A depth sensor sits inside a flooded aluminium section of a towed hull. This part fills the opening above it, flush with the hull, and lets the sensor feel the outside pressure. It also vents the section when it is uppermost.

The aluminium section, with positions aft from its front edge:
- Outside: an arc of 1,118 mm radius, from 108.1 mm diameter at 0 to 114.3 at 79.
- Bore: 98 mm round the opening, 104 from 62 to the aft end at 79. The part comes in from there.
- Opening: centred on top at 38, cut straight down. A lozenge with corners ±48 across and ±16 along, rounded 5 and 30.
- Foam of 78 mm diameter lies inside, on the hull's axis.

It must not fall out or stand proud. Fresh water, shallow; flow up to 2 m/s. Two a year.

Both faces are curved and the outline is a rounded lozenge. Resin printing makes that in one piece with a smooth outer face, and needs no tool for two a year.

The body follows the hull's arc and fills the opening with 0.35 mm of gap all round. Its sides are straight, so it pushes up through the opening from inside.

A lip 2 mm thick reaches 4 mm beyond the opening's edge. It is curved to 97.8 mm diameter, which leaves 0.1 mm for adhesive under the 98 mm bore. The lip carries the bond and keeps the window from coming out, even if the adhesive weakens. It lies well outside the 78 mm foam.

One 5 mm hole through the middle passes the static pressure and lets air out.

The part in CadQuery (millimetres):

```python
"""Sensor window. Lets the depth sensor feel the static pressure, and vents the band, which is the hull's aluminium section.

z runs aft along the hull's axis from the band's front edge, and y is up.
"""

import cadquery as cq
from math import cos, hypot, radians, sin, sqrt

HULL_D = 114.3
HULL_R = HULL_D / 2
NOSE_L = 165
BAND_L = 79
TIP_R, TIP_SLOPE, CHEEK_R, CHEEK_SLOPE = 26, radians(38), 100, radians(10)
TIP_END = (TIP_R * cos(TIP_SLOPE), TIP_R * (1 - sin(TIP_SLOPE)))
CHEEK_END = (TIP_END[0] + CHEEK_R * (cos(CHEEK_SLOPE) - cos(TIP_SLOPE)), TIP_END[1] + CHEEK_R * (sin(TIP_SLOPE) - sin(CHEEK_SLOPE)))
FLANK_R = (HULL_R - CHEEK_END[0]) / (1 - cos(CHEEK_SLOPE))
FLANK_END = CHEEK_END[1] + FLANK_R * sin(CHEEK_SLOPE)


def flank(z):
    """Hull radius at z aft of the nose tip."""
    return HULL_R - FLANK_R + sqrt(FLANK_R**2 - (FLANK_END - z) ** 2)


GLUE_GAP = 0.2
BAND_BORE = 98
WINDOW_Z, WINDOW_DIAMOND, WINDOW_RADII, WINDOW_LIP, WINDOW_PORT = 38, (48, 16), (5, 30), (4, 2), 5


def window_prism(more=0):
    """The window's rounded diamond, grown by more all round and extruded upward from the hull's axis."""
    across, along = WINDOW_DIAMOND
    scale = 1 + more * hypot(across, along) / (across * along)
    across, along = across * scale, along * scale
    return (
        cq.Workplane(cq.Plane(origin=(0, 0, WINDOW_Z), xDir=(-1, 0, 0), normal=(0, 1, 0)))
        .polyline([(across, 0), (0, along), (-across, 0), (0, -along)])
        .close()
        .extrude(HULL_D)
        .edges("|Y and (<X or >X)")
        .fillet(WINDOW_RADII[0] + more)
        .edges("|Y and (<Z or >Z)")
        .fillet(WINDOW_RADII[1] + more)
    )


lip_d = BAND_BORE - GLUE_GAP
lip = (  # bonded under the band's wall
    cq.Workplane("XY")
    .circle(lip_d / 2)
    .circle(lip_d / 2 - WINDOW_LIP[1])
    .extrude(BAND_L)
    .intersect(window_prism(WINDOW_LIP[0]))
)

pane_r = (lip_d - 1) / 2
pane = (
    cq.Workplane("XZ")
    .moveTo(flank(NOSE_L), 0)
    .threePointArc((flank(NOSE_L + BAND_L / 2), BAND_L / 2), (flank(NOSE_L + BAND_L), BAND_L))
    .lineTo(pane_r, BAND_L)
    .lineTo(pane_r, 0)
    .close()
    .revolve(360, (0, 0), (0, 1))
    .intersect(window_prism(-0.35))
)

port = cq.Workplane("XZ", origin=(0, HULL_R, WINDOW_Z)).circle(WINDOW_PORT / 2).extrude(14)

result = pane.union(lip).cut(port)
```
